A hinged flap at the fork heel tells a stacker that its pallet is home. One part on each side of the carriage must carry the flap's pivot and stop the flap at rest. Measure from the pivot axis; front is toward the load.

- Support: the backrest's upright, a flat bar 9.5 thick whose front edge is 22 behind the pivot.
- Pivot: a shoulder screw with M6 thread. The flap's ear runs 2.8 outside the upright's outer face.
- The flap's inner face is 16 in front of the pivot when pressed upright, and its upper corners then reach 26 above the pivot. At rest it leans 13°, foot forward.
- A spring pushes the flap forward with 30 N, 86 below the pivot.
- With the flap pressed home, this part must stay clear of its inner face.

Needed: 600 a year.

The spring's 30 N acts on a lever of 86, but the stop's lever, along the flap, is only about 19. The stops together take some 136 N, which is little, so position matters more than strength.

I use a small plate of 9.53 mm S355, laser cut and welded edge to edge to the backrest's upright. Its thickness matches the bar, so the faces are flush and the ear keeps its 2.8. It also gives the M6 pivot thread one and a half diameters.

The top 14 mm of the front edge leans back at 13°, and the flap's corner lies flat on it at rest. Below that the edge is upright, 3 short of the flap's inner face when pressed home. The plate runs from 86 below the pivot to 29 above it, for a weld 115 long, and narrows toward its foot.

The model, in build123d:

```python
"""Heel plate, drawn from the side in the truck's y and z.

y runs toward the load, from the flap's inner face when pressed home; z runs up from the floor, with the forks down.
The pivot, from which the brief measures, lies at FLAP_PIVOT. HOOP is the backrest.
"""

from build123d import *

PLATE_10 = 9.53
HOOP_W = 38.1
HOOP_Y = -76
FLAP_Z1 = 262
FLAP_PIVOT, FLAP_SWING = (-16, 236), 13  # at rest the flap slants, foot first, so that a load flush with its pallet trips it


def outline(points):
    """A closed sketch; a point's third number is its corner radius."""
    if sum(a[0] * b[1] - b[0] * a[1] for a, b in zip(points, points[1:] + points[:1])) < 0:
        points = points[::-1]
    with BuildSketch() as shape:
        Polygon(*[p[:2] for p in points], align=None)
        for x, y, radius in (p for p in points if len(p) == 3 and p[2]):
            fillet(shape.vertices().sort_by_distance((x, y, 0))[0], radius)
    return shape.sketch


def holes(diameter, points):
    with Locations(*points):
        Hole(diameter / 2)


FLAP_REST = Pos(0, *FLAP_PIVOT) * Rot(FLAP_SWING, 0, 0) * Pos(0, -FLAP_PIVOT[0], -FLAP_PIVOT[1])


def on_flap(z):
    """Where the flap's inside at that height lies when the flap is at rest, as y and z."""
    return tuple((FLAP_REST * Pos(0, 0, z)).position)[1:]


top, low = on_flap(FLAP_Z1), on_flap(FLAP_PIVOT[1] + 12)  # the flap's upper corners rest between these
with BuildPart() as plate:
    extrude(outline([(HOOP_Y + HOOP_W, 150), (-14, 150, 5), (low[0], FLAP_PIVOT[1] - 20), low, top, (HOOP_Y + HOOP_W, top[1])]), PLATE_10)
    holes(6, [FLAP_PIVOT])

result = plate.part
```
